The gripper of a fruit-picking arm has three fingers, moved by a screw and nut. This part carries their pivots and the screw's bearing. Datum: its rear face and the screw's axis.

- Rear: a round housing 48 across, held by four M3 screws from the front, at 14 by 14 from the axis.
- Bearing: 688 (8 x 16 x 5), already pressed on the screw, flush with the rear face. The part goes on over it by hand. A grip pulls the bearing forward with 85 N.
- Finger levers: 6 thick, 10 wide, at 60°, 180° and 300°, on 3 mm pins 30 from the axis and 5 ahead of the datum. Each pin carries 36 N.
- A 3 mm guide pin, 11 from the axis at 0°, keeps the nut from turning.
- The nut's rearmost position is 10 ahead of the datum; it lands here.
- 20 a year.

The nut's end stop sets the thickness: a 10 mm plate of 6061, milled to a disc 50 across with three forks 14 wide. Each fork has a 6.4 slot for its lever, so 0.2 of play a side, between cheeks of 3.8. For 36 N that is ample; the cheeks' job is to hold the pins square. The pin holes are reamed to 2.98 through both cheeks in a jig, so the pins press in and the three fingers close alike.

The bearing's seat is 16.02 across and 5 deep, with a chamfered mouth. It slides over the bearing, so no press force reaches whatever drives the screw. In front of it the bore narrows to 13, and the shoulder takes the 85 N of a grip.

The guide pin's hole is also reamed for a press fit. The four screw heads are sunk 3.5, to lie below the face on which the nut lands. Tumbling breaks the edges.

CAD program (build123d, mm):

```python
"""Palm. z runs forward along the screw's axis; the rear face, the brief's datum, lies at z = 137."""

import math
from dataclasses import dataclass
from build123d import *

PITCH = {2.5: 0.45, 3: 0.5, 4: 0.7, 5: 0.8, 6: 1, 8: 1.25, 10: 1.5, 16: 1.5}
CLEAR = {2.5: 2.9, 3: 3.4, 4: 4.5, 5: 5.5, 6: 6.6, 8: 9, 10: 11}
BEARINGS = {688: (8, 16, 5), 6802: (15, 24, 5), 6805: (25, 37, 7), 6002: (15, 32, 9), 6005: (25, 47, 12)}
TIGHT = 0.02
FLOAT_PLAY = 0.02  # round a bearing's floating outer ring
LEAD_IN = 0.5
CASE_SCREWS = 14
COUPLING_END = 137
PALM_T, PALM_D, FORK_W = 10, 50, 14
SPINDLE_BEARING = 688
FINGER_ANGLES = (60, 180, 300)
PIVOT = (30, 142)
LEVER_T = 6
LEVER_R = 5
SIDE_PLAY = 0.2
DOWEL_D = 3
GUIDE_R = 11
UP, DOWN = (Align.CENTER, Align.CENTER, Align.MIN), (Align.CENTER, Align.CENTER, Align.MAX)
CUT = Mode.SUBTRACT


def polar(r, degrees):
    return r * math.cos(math.radians(degrees)), r * math.sin(math.radians(degrees))


def corners(x, y):
    return [(x, y), (-x, y), (-x, -y), (x, -y)]


def above(z):
    return Plane.XY.offset(z)


def wrap(circles):
    """The outline that a band takes round circles (centre, radius), listed counter-clockwise."""
    normals = []
    for (a, ra), (b, rb) in zip(circles, circles[1:] + circles[:1]):
        way = Vector(b) - Vector(a)
        normals.append(math.degrees(math.atan2(way.Y, way.X) - math.acos((ra - rb) / way.length)))
    edges = []
    for k, (centre, r) in enumerate(circles):
        after, r_after = circles[(k + 1) % len(circles)]
        turn = (normals[k] - normals[k - 1]) % 360
        if 1e-3 < turn < 359:
            edges.append(Edge.make_three_point_arc(*[Vector(centre) + Vector(polar(r, normals[k - 1] + turn * f)) for f in (0, 0.5, 1)]))
        edges.append(Edge.make_line(Vector(centre) + Vector(polar(r, normals[k])), Vector(after) + Vector(polar(r_after, normals[k]))))
    return Face(Wire(edges)).clean()


def bar(a, b, width):
    """A round-ended bar or slot from a to b."""
    return wrap([(a, width / 2), (b, width / 2)])


@dataclass
class Holes:
    """Holes that start in a face and run against its normal. kind: drill, tap or ream. head: counterbore (diameter, depth)."""

    name: str
    face: Plane
    at: list
    d: float
    depth: float
    kind: str = "drill"
    blind: bool = False
    head: tuple = None
    sink: float = 0
    fine: float = 0

    @property
    def pitch(self):
        return self.fine or PITCH[self.d] if self.kind == "tap" else 0

    @property
    def core(self):
        """The drill that goes before a tap or reamer."""
        return {"tap": round(self.d - self.pitch, 2), "ream": round(self.d - 0.2, 1)}.get(self.kind, self.d)

    @property
    def drilled(self):
        """How deep the drill's full diameter goes in a blind hole."""
        return self.depth + {"tap": 2 * self.pitch, "ream": 1}.get(self.kind, 0)


def drill(*patterns):
    """Cuts patterns of holes in the piece that is being built."""
    for h in patterns:
        with Locations(h.face), Locations(*h.at):
            Cylinder(h.d / 2, h.depth, align=DOWN, mode=CUT)
            if h.blind and h.kind != "drill":
                Cylinder(h.core / 2, h.drilled, align=DOWN, mode=CUT)
            if h.head:
                Cylinder(h.head[0] / 2, h.head[1], align=DOWN, mode=CUT)
            if h.sink:
                Cone(h.d / 2, h.sink / 2, (h.sink - h.d) / 2, align=DOWN, mode=CUT)


CASE_CORNERS = corners(CASE_SCREWS, CASE_SCREWS)


def finger_plane(angle):
    """x outward, y along the tool, z along the finger's pins."""
    return Plane((0, 0, 0), (*polar(1, angle), 0), (*polar(1, angle - 90), 0))


def palm_outline():
    with BuildSketch(mode=Mode.PRIVATE) as outline:
        Circle(PALM_D / 2)
        for angle in FINGER_ANGLES:
            with Locations(Rot(0, 0, angle)), Locations((PIVOT[0] - 5, 0)):
                Rectangle(20, FORK_W)
        fillet(outline.vertices().filter_by(lambda v: Vector(v).length < PALM_D / 2 + 0.1), 3)
        for angle in FINGER_ANGLES:
            width = LEVER_T + 2 * SIDE_PLAY
            add(Rot(0, 0, angle) * bar((PIVOT[0] - LEVER_R - 1, 0), (PIVOT[0] + 12, 0), width), mode=CUT)
    return outline.sketch_local


def palm_holes():
    top = above(COUPLING_END + PALM_T)
    return (Holes("palm screws", top, CASE_CORNERS, CLEAR[3], PALM_T, head=(6, 3.5)), Holes("spindle", top, [(0, 0)], 13, PALM_T),
            Holes("guide pin", top, [(GUIDE_R, 0)], DOWEL_D - TIGHT, PALM_T, "ream"),
            *[Holes("finger pivot", finger_plane(a).offset(FORK_W / 2), [PIVOT], DOWEL_D - TIGHT, FORK_W, "ream") for a in FINGER_ANGLES])


_, outer, width = BEARINGS[SPINDLE_BEARING]
with BuildPart() as palm:
    extrude(above(COUPLING_END) * palm_outline(), PALM_T, (0, 0, 1))
    with Locations(above(COUPLING_END)):
        Cylinder((outer + FLOAT_PLAY) / 2, width, align=UP, mode=CUT)  # slides over the bearing, so that no press force reaches the motor
        Cone(outer / 2 + LEAD_IN, outer / 2, LEAD_IN, align=UP, mode=CUT)
    drill(*palm_holes())

result = palm.part
```
